This part joins two folding rotor arms to one fixed arm of a spraying drone; 800 are needed a year. Measured from the point where the rotor arms' axes meet, at 42 degrees to either side of the fixed arm's axis, the fixed arm ends 76 mm inboard in a socket 32 mm wide, 36 mm high, with 5 mm corners and 105 mm deep, crossed by M5 screws at 91 and 111 mm. Each rotor arm butts on a face 61 mm out, swings by a 15.8 mm thick tongue, with an O-ring in each face for friction, on an upright 6 mm pin 48.5 mm out and 13 mm aside, away from the other arm, and is locked by an M48 x 2 collar; leads in a 15 mm sleeve run through to each, a valve hangs below on two M4 screws 28 mm inboard and 10 mm to either side of the fixed arm's axis, its leads come up 50 mm inboard and 9 mm to the left as one looks outboard, a 2 mm cover lies on top on three M4 screws (two 69 mm inboard and 15 mm to either side, one 39 mm outboard on the axis), and each rotor lifts 245 N at 700 mm, in chemical spray.

Both rotors bend the socket joint with 490 N x 0.596 m = 292 N m. The spigot fills the socket with 0.1 mm left for adhesive and is 80 mm long. With its 20 mm bore for the leads it sees about 48 MPa, modest for 6061-T6.

Threads, pin holes and butt faces must agree with each other, so the piece is milled from solid and not welded up. Each stub has a 16 mm slot for the tongue, with the pin held above and below it, and a 20 mm way for the sleeve. Its thread is hard anodised against spray and wear. A coat of 0.05 mm grows outward by half its thickness, and on the thread's flanks that adds 4 x 0.025 = 0.1 mm to the pitch diameter, which may jam the collar on a thread of full size. So the thread is cut 0.15 mm under size on the diameter, flanks and all, to 47.85 mm outside, and 0.05 mm is left for it to run. The collar is hard anodised too, and its designer is asked to cut its thread 0.15 mm over size.

The middle is a pocket open at the top, with walls of 8 mm or more and a 6 mm floor. It saves weight and lets fingers reach the leads, and the floor takes the valve's screws. The spigot's foot, a sharp corner that sees the full 48 MPa, is the first place to watch in a load test; slots and pocket corners come next.

The part in FreeCAD (millimetres):

```python
"""Fork."""

import math
import FreeCAD as App
import Part
from FreeCAD import Vector


def sin(degrees):
    return math.sin(math.radians(degrees))


def cos(degrees):
    return math.cos(math.radians(degrees))


def tan(degrees):
    return math.tan(math.radians(degrees))


X, Y, Z = Vector(1, 0, 0), Vector(0, 1, 0), Vector(0, 0, 1)
SIDES = (-1, 1)
PITCH = {3: 0.5, 4: 0.7, 5: 0.8, 6: 1.0}
CLEAR = {3: 3.4, 4: 4.5, 5: 5.5, 6: 6.6}
BREAK = 0.5  # lead-in chamfer


def bore(at, along, d, depth, blind=False, lead=0):
    """The solid that a hole takes away."""
    hole = Part.makeCylinder(d / 2, depth, at, along)
    if lead:
        hole = hole.fuse(Part.makeCone(d / 2 + lead, d / 2, lead, at, along))
    if blind:
        hole = hole.fuse(Part.makeCylinder((d - PITCH[d]) / 2, depth + 3 * PITCH[d], at, along))
    return hole


def clear(at, along, size, depth):
    """A clearance hole for a screw of that size."""
    return bore(at, along, CLEAR[size], depth)


def reamed(at, along, d, depth):
    """A fitted hole with a lead-in."""
    return bore(at, along, d, depth, lead=BREAK)


def tapped(at, along, size, depth, blind=True):
    """A coarse thread; a blind one is drilled three pitches deeper."""
    return bore(at, along, size, depth, blind)


FORK_R = 611  # middle of the aircraft to a fork's centre
FORK_HALF = 42  # each tube off its root arm
ROOT_END = 535
SOCKET = (32, 36, 5)
SPIGOT_PLAY = 0.1
SPIGOT_LEN = 80
FORK_SCREWS = (500, 520)
FORK_H, FORK_NECK, FORK_ARM, FORK_CROTCH, FORK_FACE = 50, 23, 25, 26.5, 39.5  # height, half widths of the neck and of the arms outside and inside, and centre to the stubs' feet
FORK_SHOULDER = ROOT_END - FORK_R
FORK_WALL = 8
FORK_FLOOR = 6
FORK_COVER_SCREWS = ((FORK_SHOULDER + 7, -15), (FORK_SHOULDER + 7, 15), (39, 0))
VALVE_X = -28
VALVE_SCREW = 10
LEAD_OFF = (-22, 9)
WAY_D, WAY_V, WAY_EASE = 20, -8, 1.5  # the cables' way through the fold, and the chamfer of its mouths
STUB_D, STUB_RELIEF, SPLIT_U = 48, (45, 4), 61  # the stub carries the lock's thread
PIN_U = 48.5
PIN_V = 13
PIN_LEN = 30
PIN_SPOT = 9
PIN_SEAT = 5.98
SLOT_W = 16
LOCK_PITCH = 2
LOCK_ALLOWANCE = 0.15  # on the diameter: the thread is cut so much under size, flanks and all, to run when hard anodised


def on_arm(u, v, side):
    """A point of a fork's arm, in the fork's plan."""
    return u * cos(FORK_HALF) - v * sin(FORK_HALF), side * (u * sin(FORK_HALF) + v * cos(FORK_HALF))


def outline(points, z):
    """A level face through corners (x, y) or (x, y, radius)."""
    corners = [Vector(p[0], p[1], z) for p in points]
    bends = []
    for i, p in enumerate(points):
        corner = corners[i]
        if len(p) == 3:
            back = (corners[i - 1] - corner).normalize()
            ahead = (corners[(i + 1) % len(corners)] - corner).normalize()
            half = back.getAngle(ahead) / 2
            inward = (back + ahead).normalize()
            reach = p[2] / math.tan(half)
            middle = corner + inward * (p[2] / math.sin(half) - p[2])
            bends.append((corner + back * reach, middle, corner + ahead * reach))
        else:
            bends.append((corner, None, corner))
    edges = []
    for i, (start, middle, end) in enumerate(bends):
        edges.append(Part.LineSegment(bends[i - 1][2], start).toShape())
        if middle is not None:
            edges.append(Part.Arc(start, middle, end).toShape())
    return Part.Face(Part.Wire(edges))


def mirrored(points):
    """An outline from its upper half."""
    return [*points, *((p[0], -p[1], *p[2:]) for p in reversed(points) if p[1])]


def arm_block(u, v, length, width, height, side):
    """A block along a fork's arm from its corner (u, v), centred in height."""
    corners = [(u, v), (u + length, v), (u + length, v + width), (u, v + width)]
    return outline([on_arm(*c, side) for c in corners], -height / 2).extrude(Z * height)


FORK_CORNER = on_arm(FORK_FACE, FORK_ARM, 1)
FORK_WAIST = (FORK_CORNER[0] - (FORK_CORNER[1] - FORK_NECK) / tan(FORK_HALF), FORK_NECK, 16)
FORK_PLAN = mirrored([on_arm(FORK_FACE, -FORK_CROTCH, 1), FORK_CORNER, FORK_WAIST, (FORK_SHOULDER, FORK_NECK)])
FORK_POCKET = mirrored([*((*on_arm(FORK_FACE - FORK_WALL - 3, side * (FORK_ARM - FORK_WALL), 1), 9.5) for side in SIDES),
                        (FORK_WAIST[0] + FORK_WALL * tan(FORK_HALF / 2), FORK_NECK - FORK_WALL, 24), (FORK_SHOULDER + 15, FORK_NECK - FORK_WALL, 9.5)])
SPIGOT = (SOCKET[0] - SPIGOT_PLAY, SOCKET[1] - SPIGOT_PLAY, SOCKET[2])
SPIGOT_END = FORK_SHOULDER - SPIGOT_LEN
EAR_R = SPLIT_U - PIN_U
EAR_V = PIN_V - 0.5
VALVE_LEAD = bore(Vector(VALVE_X + LEAD_OFF[0], LEAD_OFF[1], -FORK_H / 2), Z, 6, FORK_FLOOR, lead=BREAK)
FORK_TOP_TAPS = [tapped(Vector(x, y, FORK_H / 2), Z * -1, 4, 8) for x, y in FORK_COVER_SCREWS]
FORK_FLOOR_HOLES = [clear(Vector(VALVE_X, side * VALVE_SCREW, -FORK_H / 2), Z, 4, FORK_FLOOR) for side in SIDES]
FORK_SIDE_TAPS = [tapped(Vector(x - FORK_R, side * SPIGOT[0] / 2, 0), Y * -side, 5, SPIGOT[0] / 2 - 5, blind=False) for x in FORK_SCREWS for side in SIDES]
WAY_DEPTH, SPIGOT_WAY, STUB_LEN = 42, SPIGOT_LEN + 24, SPLIT_U - FORK_FACE
THREAD_LEAD = 0.7 * LOCK_PITCH
THREAD_R = (STUB_D - LOCK_ALLOWANCE) / 2

fork = outline(FORK_PLAN, -FORK_H / 2).extrude(Z * FORK_H)

spigot = Part.makeBox(SPIGOT_LEN, SPIGOT[0], SPIGOT[1], Vector(SPIGOT_END, -SPIGOT[0] / 2, -SPIGOT[1] / 2))
spigot = spigot.makeFillet(SPIGOT[2], [e for e in spigot.Edges if e.BoundBox.XLength > SPIGOT_LEN / 2])
spigot = spigot.makeChamfer(BREAK, [e for e in spigot.Edges if e.BoundBox.XMax < SPIGOT_END + 0.1])
fork = fork.fuse(spigot).removeSplitter()

for side in SIDES:
    along, aside = Vector(*on_arm(1, 0, side), 0), Vector(*on_arm(0, 1, side), 0)
    pin, r = along * PIN_U + aside * PIN_V, STUB_D / 2

    relief = Part.makeCylinder(STUB_RELIEF[0] / 2, STUB_RELIEF[1], along * FORK_FACE, along)
    thread = Part.makeCylinder(THREAD_R, STUB_LEN - THREAD_LEAD - STUB_RELIEF[1], along * (FORK_FACE + STUB_RELIEF[1]), along)
    thread_end = Part.makeCone(THREAD_R, THREAD_R - THREAD_LEAD, THREAD_LEAD, along * (SPLIT_U - THREAD_LEAD), along)
    stub = relief.fuse(thread).fuse(thread_end).removeSplitter()
    fork = fork.fuse(stub).removeSplitter()

    fork = fork.cut(arm_block(FORK_FACE, WAY_V, STUB_LEN, STUB_D, SLOT_W, side))

    # the slot's lead-in for the O-rings in the tongue's faces
    mouth, reach = along * SPLIT_U + aside * WAY_V, SLOT_W / 2 + BREAK
    diamond = [mouth + along * reach, mouth + Z * reach, mouth - along * reach, mouth - Z * reach]
    lead_in = Part.Face(Part.makePolygon(diamond + diamond[:1])).extrude(aside * STUB_D)
    fork = fork.cut(lead_in)

    ear = arm_block(PIN_U, EAR_V, 2 * EAR_R, 2 * EAR_R, 2 * r, side)
    ear = ear.cut(Part.makeCylinder(EAR_R, 2 * r, along * PIN_U + aside * EAR_V - Z * r, Z))
    fork = fork.cut(ear)

    for hole in (bore(mouth, along * -1, WAY_D, WAY_DEPTH, lead=WAY_EASE),
                 bore(pin + Z * (PIN_LEN / 2), Z, PIN_SPOT, r),
                 reamed(pin + Z * (PIN_LEN / 2), Z * -1, PIN_SEAT, STUB_D)):
        fork = fork.cut(hole)

fork = fork.cut(outline(FORK_POCKET, FORK_FLOOR - FORK_H / 2).extrude(Z * (FORK_H - FORK_FLOOR)))
for hole in (bore(Vector(SPIGOT_END, 0, 0), X, WAY_D, SPIGOT_WAY, lead=WAY_EASE),
             *FORK_TOP_TAPS, *FORK_FLOOR_HOLES, VALVE_LEAD, *FORK_SIDE_TAPS):
    fork = fork.cut(hole)

result = fork.removeSplitter()
Part.show(result)
```
